- The part keeps a conveyor chain down where its return run turns from level to a 32° climb. A taut chain would lift out of this bend.
- Datum: the chain's pitch line, which rounds the bend on a radius of 120 mm.
- Rollers are 15.88 mm in diameter and 7.5 mm wide. Their middle runs 10.5 mm from the trough wall, and the chain may wander 1.5 mm sideways.
- The rollers rest on a rail below; they need some freedom above.
- Scraper ends pass on the same side as this part, 18 mm from the wall.
- The chain runs both ways. Worst load: 1200 N of tension in this one chain, during a jam in reverse.
- Coolant and fine chips. Two in each conveyor, 600 a year.

A tension of 1200 N round 32° pushes up with 2 × 1200 × sin 16° = 660 N. I take that on a 15 × 6 mm flat bar of S355, bent to the track and welded to the wall by its edge. Spread over the 67 mm arc, with the rollers 10.5 mm out, it bends the bar's root to about 17 N/mm².

The width of 15 mm covers the rollers when they run true and leaves 3 mm to the scraper ends, still 1.5 when the chain has wandered. The underside follows the pitch line 9.1 mm above it, so a roller has 1.2 mm of freedom and isn't pinched against the rail below.

The bar runs about 60 mm to each side of the bend's corner. Both ends then turn up by 10° over 25 mm, because rollers enter from either end. Flat bar needs no tool of its own, only a fixture to place it.

CAD program (build123d, mm):

```python
"""Return hold down.

X runs across from the bar's middle, Y from the trough's tail end toward its head, Z up from the trough's underside.
The corner of the chain's pitch line lies at Y 275, Z 82.5."""

from math import atan2, cos, degrees, pi, radians, sin, tan
from build123d import *

LENGTH = 1220
WALL = 3
TAIL_TOP = 135
HEAD_FLOOR = 240
TOP_BEND_Y, TOP_ANGLE = 260, 32
PITCH = 25.4
ROLLER = 15.88
HEAD_TEETH = 10
HEAD_R = PITCH / 2 / sin(pi / HEAD_TEETH)
RAIL_WIDTH, RAIL = 15, 6
RAIL_BEVEL = 30
RAIL_LAND = 0.5
RETURN_HOLD = (60, 60)
RAMP = 25
RAMP_ANGLE = 10
RIDE = ROLLER / 2 + 0.1
RETURN_LIFT = ROLLER / 2 + 1.2
LOW_RUN = WALL + RAIL + RIDE
RETURN_RUN = 82.5  # height of the pitch line's level stretch above the trough's underside
HEAD_Z = HEAD_FLOOR + LOW_RUN + HEAD_R
BEND_R = 120


def step(point, heading, length):
    return (point[0] + length * cos(radians(heading)), point[1] + length * sin(radians(heading)))


def mitre(angle):
    """How far a corner of that angle shifts along its legs for each millimetre of offset."""
    return tan(radians(angle / 2))


def gooseneck(bend_y, low, angle, high, start, end):
    """A level, rising and level line, from the tail to the head."""
    return [(start, low), (bend_y, low), (bend_y + (high - low) / tan(radians(angle)), high), (end, high)]


def headings(points):
    return [degrees(atan2(b[1] - a[1], b[0] - a[0])) for a, b in zip(points, points[1:])]


def turned(before, after):
    return (after - before + 180) % 360 - 180


def beside(points, radii, gap):
    """The line with rounded corners that runs gap to the left of the given one."""
    ways = headings(points)
    turns = [0, *(turned(a, b) for a, b in zip(ways, ways[1:])), 0]
    moved = [step(p, way + 90 + turn / 2, gap / cos(radians(turn / 2))) for p, way, turn in zip(points, [ways[0], *ways], turns)]
    return moved, [r - gap if turn > 0 else r + gap for r, turn in zip(radii, turns[1:])]


def strip(plane, points, radii, near, far):
    """Section of bent metal whose faces lie near and far to the left of a line with rounded corners."""
    (a, a_radii), (b, b_radii) = beside(points, radii, near), beside(points, radii, far)
    with BuildSketch(plane) as section:
        with BuildLine():
            FilletPolyline(a, radius=a_radii)
            FilletPolyline(b, radius=b_radii)
            Line(a[0], b[0])
            Line(a[-1], b[-1])
        make_face()
    return section.sketch


def return_line(start, end):
    return gooseneck(TOP_BEND_Y + (TAIL_TOP - RETURN_RUN) * mitre(TOP_ANGLE), RETURN_RUN, TOP_ANGLE, HEAD_Z + HEAD_R, start, end)


def rail(points, radii, width, bevelled=False):
    """Flat bar, rolled to the track and welded on edge to a wall in the welding fixture."""
    ways, rise = headings(points), RAIL - RAIL_LAND
    with BuildPart() as part:
        extrude(strip(Plane.YZ, points, radii, -RAIL / 2, RAIL / 2), width / 2, both=True)
        if bevelled:
            with BuildSketch(Plane.YZ):
                for end, way, slope in ((points[0], ways[0], RAIL_BEVEL), (points[-1], ways[-1], -RAIL_BEVEL)):
                    with Locations(Location(step(end, way + 90, RAIL / 2 - rise), way + slope)):
                        Rectangle(RAMP, RAIL, align=(Align.CENTER, Align.MIN))
            extrude(amount=width, both=True, mode=Mode.SUBTRACT)
    return part.part


def ramped(points, radii, way):
    """A line with both ends turned up (1) or down (-1) to lead the rollers in, and its radii."""
    ways = headings(points)
    return [step(points[0], 180 + ways[0] - way * RAMP_ANGLE, RAMP), *points, step(points[-1], ways[-1] + way * RAMP_ANGLE, RAMP)], [BEND_R, *radii, BEND_R]


def round_bend(bend, angle, before, after, flare=0):
    """A line through a lower bend, whose legs leave the track's curve by the flare."""
    corner = step(bend, angle / 2 - 90, BEND_R / cos(radians(angle / 2 + flare)) - BEND_R / cos(radians(angle / 2)))
    return [step(corner, 180 - flare, before), corner, step(corner, angle + flare, after)], [BEND_R]


RETURN_HOLD_DOWN = beside(*ramped(*round_bend(return_line(0, LENGTH)[1], TOP_ANGLE, *RETURN_HOLD), 1), RETURN_LIFT + RAIL / 2)

result = rail(*RETURN_HOLD_DOWN, RAIL_WIDTH)
```
